- Backbone of a camera yoke: it joins two side arms to a central roll shaft.
- Datum: the roll axis, at mid-height of the bar. Left and right are as seen from the front.
- Side arms: flat plates with inner faces 55 mm left and right. Each is held by one M2.5 screw at mid-height and must not turn about it.
- Roll shaft: enters from behind with a 4.97 mm spigot, 8.3 mm deep; an M4 nut clamps a depth of 10 mm.
- Push link: a ball on an M2 screw at the rear, 18 mm right of the axis, level with it.
- A toothed belt passes above and below the left end, its teeth 6 mm from mid-height.
- Load: a 30 N knock at the front of one arm, 57 mm ahead of the bar's centre, in any direction.
- 100 a year.

Every interface lies on one straight line, so a 110 mm length of 10 x 8 mm bar does the job, sawn and then drilled and tapped in a jig. The 10 mm depth is what the shaft's nut clamps. The 8 mm height leaves about 2 mm to the belt above and below.

Strength is ample in 6061-T6. A fore-and-aft knock gives 30 N x 55 mm over the 50 mm³ left beside the shaft's bore, or 33 MPa.

The arms' fixing is harder. A knock up or down twists the joint with 30 x 57 = 1,710 N·mm, which one M2.5 screw can't hold by friction. Two 2 mm dowels in each end, set diagonally 7.2 mm apart, take it as 237 N each. Their holes are 4.5 mm deep. The bore has a 0.3 mm lead-in for the spigot.

CAD program (build123d, mm):

```python
"""Cross bar."""

from build123d import *

SIDES = (1, -1)
PLATE_T = 2
PITCH = {2: 0.4, 2.5: 0.45, 3: 0.5, 4: 0.7}
CORE = {m: round(m - p, 2) for m, p in PITCH.items()}
LEAD_IN = 0.3
DOWEL_D = 2
DOWEL_SEAT, DOWEL_CORE = DOWEL_D + 0.02, DOWEL_D - 0.15  # reamed, with room for retaining compound, and the drill before it
TILT_D = 4
FLANGE_T = 0.6
SPIGOT_D = 5
TILT_SPACER = (5.5, TILT_D + 0.1, 1.4)  # outside, bore, length
CHEEK_X = 51
YOKE_X = CHEEK_X + PLATE_T + TILT_SPACER[2] + FLANGE_T
BAR_W = 10
BAR_H = 8
BAR_THREAD = 7
BAR_DOWELS, BAR_DOWEL_DEPTH = ((3, 2), (-3, -2)), 4.5  # y, z: they hold both yoke arms in line
CRANK_R = 18
HIGH = (Align.CENTER, Align.CENTER, Align.MAX)


def facing(origin, z_dir, x_dir=None):
    return Location(Plane(origin=origin, x_dir=x_dir, z_dir=z_dir))


def tapped(m, depth):
    """Cuts a blind thread and its core hole down from the current locations."""
    Cylinder(m / 2, depth, align=HIGH, mode=Mode.SUBTRACT)
    Cylinder(CORE[m] / 2, depth + 3 * PITCH[m], align=HIGH, mode=Mode.SUBTRACT)


def led_in(d):
    """Cuts a through hole with a lead-in down from the current locations."""
    CounterSinkHole(d / 2, d / 2 + LEAD_IN, counter_sink_angle=90)


with BuildPart() as bar:
    Box(2 * YOKE_X, BAR_W, BAR_H)
    with Locations(*[facing((s * YOKE_X, 0, 0), (s, 0, 0)) for s in SIDES]):
        tapped(2.5, BAR_THREAD)
    with Locations(*[facing((s * YOKE_X, y, z), (s, 0, 0)) for s in SIDES for y, z in BAR_DOWELS]):
        Hole(DOWEL_SEAT / 2, BAR_DOWEL_DEPTH)
        Hole(DOWEL_CORE / 2, BAR_DOWEL_DEPTH + 1)
    with Locations(facing((0, BAR_W / 2, 0), (0, 1, 0))):
        led_in(SPIGOT_D)  # for the roll pin
    with Locations((CRANK_R, 0, 0)):
        Cylinder(2 / 2, BAR_W, rotation=(90, 0, 0), mode=Mode.SUBTRACT)  # for the link's ball

result = bar.part
```
